A 28 mm conduit enters the robot's castings at four places. At each, something must frame the opening and hold the conduit at its proper slant, so that its movement never reaches the seal behind.

Datum: the opening's centre on its machined face, which is at least 80 mm across; z points outward. The opening is 50 mm, with four M4 threads at radius 32.5, at 45° to the axes. The conduit's line crosses the z axis at z -2.5 and leans 40° from it toward -y. A bought saddle clamps it 69 mm out along that line. Its foot is 58 x 14 mm, with M4 screws 46 mm apart and nuts behind.

The conduit swings and tugs with every stroke. Dust and splashes. We need 1,200 a year.

Frame and conduit support can be one piece of sheet, which saves a bracket and keeps the saddle in line with the opening. It is cut from 3 mm steel by laser and bent twice, then powder-coated.

The flat part is a ring, 78 mm outside and 50 mm inside, with one side cut straight 36 mm from the centre. There a neck 36 mm wide rises square to the face. After a straight of 14 mm it leans outward by 40°, so the tab ends up parallel to the conduit and 14 mm from its axis. The conduit then lies flat on it, without a kink.

The tab widens to 62 x 18 mm for the saddle's foot. Both bends have an inside radius of 3 mm, equal to the sheet.

The part in FreeCAD (millimetres):

```python
"""Cable port."""

import math
import FreeCAD as App
import Part
from FreeCAD import Vector

CLEAR = {3: 3.4, 4: 4.5, 5: 5.5, 6: 6.6, 8: 9, 10: 11, 12: 13.5}
PORT_OD, PORT_BORE, PORT_SCREW_R, PLATE_T = 78, 50, 32.5, 3
PORT_LEAN = 40
CENTRE = [(0, 0)]


def polar(r, angle, centre=(0, 0)):
    return centre[0] + r * math.cos(math.radians(angle)), centre[1] + r * math.sin(math.radians(angle))


def ring(r, count):
    return [polar(r, 180 / count + 360 * k / count) for k in range(count)]


SADDLE_HOLES = 46
PORT_BEND_AT, PORT_BEND_R, PORT_RISER, PORT_NECK, PORT_TAB, PORT_BAR = 36, 3, 14, 36, 32, (62, 18)  # the tab rises square, and then leans out along the conduit
SADDLE_AT = PORT_BAR[1] / 2 - PORT_TAB
OUTER_R = PORT_BEND_R + PLATE_T
FIRST_BEND = (-PORT_BEND_AT, OUTER_R)  # each one's axis, as (y, z)
SECOND_BEND = (-PORT_BEND_AT - OUTER_R - PORT_BEND_R, OUTER_R + PORT_RISER)


def with_holes(plate, *groups):
    """A plate less its holes, given as (diameter, places)."""
    holes = [Part.makeCylinder(d / 2, PLATE_T + 2, Vector(x, y, -1)) for d, spots in groups for x, y in spots]
    return plate.cut(holes)


def port_ring():
    neck, r = PORT_NECK / 2, PORT_OD / 2
    shoulder = -math.sqrt(r ** 2 - neck ** 2)  # where the neck leaves the round rim
    right, left = Vector(neck, shoulder, 0), Vector(-neck, shoulder, 0)
    rim = Part.Wire([
        Part.Arc(right, Vector(0, r, 0), left).toShape(),
        Part.makeLine(left, Vector(-neck, -PORT_BEND_AT, 0)),
        Part.makeLine(Vector(-neck, -PORT_BEND_AT, 0), Vector(neck, -PORT_BEND_AT, 0)),
        Part.makeLine(Vector(neck, -PORT_BEND_AT, 0), right),
    ])
    plate = Part.Face(rim).extrude(Vector(0, 0, PLATE_T))
    return with_holes(plate, (PORT_BORE, CENTRE), (CLEAR[4], ring(PORT_SCREW_R, 4)))


def on_bend(axis, r, angle):
    """A point in the YZ plane, round the axis of a bend."""
    return Vector(0, *polar(r, angle, axis))


def bend_arc(axis, r, start, end):
    return Part.Arc(*[on_bend(axis, r, a) for a in (start, (start + end) / 2, end)]).toShape()


def port_riser():
    """The riser with the bends at both its ends."""
    profile = Part.Wire([
        bend_arc(FIRST_BEND, OUTER_R, 270, 180),
        Part.makeLine(on_bend(FIRST_BEND, OUTER_R, 180), on_bend(SECOND_BEND, PORT_BEND_R, 0)),
        bend_arc(SECOND_BEND, PORT_BEND_R, 0, PORT_LEAN),
        Part.makeLine(on_bend(SECOND_BEND, PORT_BEND_R, PORT_LEAN), on_bend(SECOND_BEND, OUTER_R, PORT_LEAN)),
        bend_arc(SECOND_BEND, OUTER_R, PORT_LEAN, 0),
        Part.makeLine(on_bend(SECOND_BEND, OUTER_R, 0), on_bend(FIRST_BEND, PORT_BEND_R, 180)),
        bend_arc(FIRST_BEND, PORT_BEND_R, 180, 270),
        Part.makeLine(on_bend(FIRST_BEND, PORT_BEND_R, 270), on_bend(FIRST_BEND, OUTER_R, 270)),
    ])
    riser = Part.Face(profile).extrude(Vector(PORT_NECK, 0, 0))
    riser.translate(Vector(-PORT_NECK / 2, 0, 0))
    return riser


def upright_edges(shape, x, y):
    """The edges through the plate's thickness at (x, y) and (-x, y)."""
    return [e for e in shape.Edges
            if abs(e.BoundBox.ZLength - PLATE_T) < 1e-3
            and abs(abs(e.CenterOfMass.x) - x) < 1e-3 and abs(e.CenterOfMass.y - y) < 1e-3]


def port_tab():
    """The tab beyond the second bend, which ends at y = 0."""
    neck, (bar, wide) = PORT_NECK / 2, PORT_BAR
    corners = [(neck, 0), (-neck, 0), (-neck, wide - PORT_TAB), (-bar / 2, wide - PORT_TAB), (-bar / 2, -PORT_TAB),
               (bar / 2, -PORT_TAB), (bar / 2, wide - PORT_TAB), (neck, wide - PORT_TAB)]
    rim = Part.makePolygon([Vector(x, y, 0) for x, y in corners + corners[:1]])
    tab = Part.Face(rim).extrude(Vector(0, 0, PLATE_T))
    tab = tab.makeFillet(7, upright_edges(tab, bar / 2, wide - PORT_TAB) + upright_edges(tab, bar / 2, -PORT_TAB))
    tab = tab.makeFillet(3, upright_edges(tab, neck, wide - PORT_TAB))
    return with_holes(tab, (CLEAR[4], [(-SADDLE_HOLES / 2, SADDLE_AT), (SADDLE_HOLES / 2, SADDLE_AT)]))


ON_TAB = App.Placement(on_bend(SECOND_BEND, PORT_BEND_R, PORT_LEAN), App.Rotation(Vector(1, 0, 0), PORT_LEAN - 90))


def make_cable_port():
    tab = port_tab().transformed(ON_TAB.toMatrix())
    return port_ring().multiFuse([port_riser(), tab]).removeSplitter()


result = make_cable_port()
Part.show(result)
```
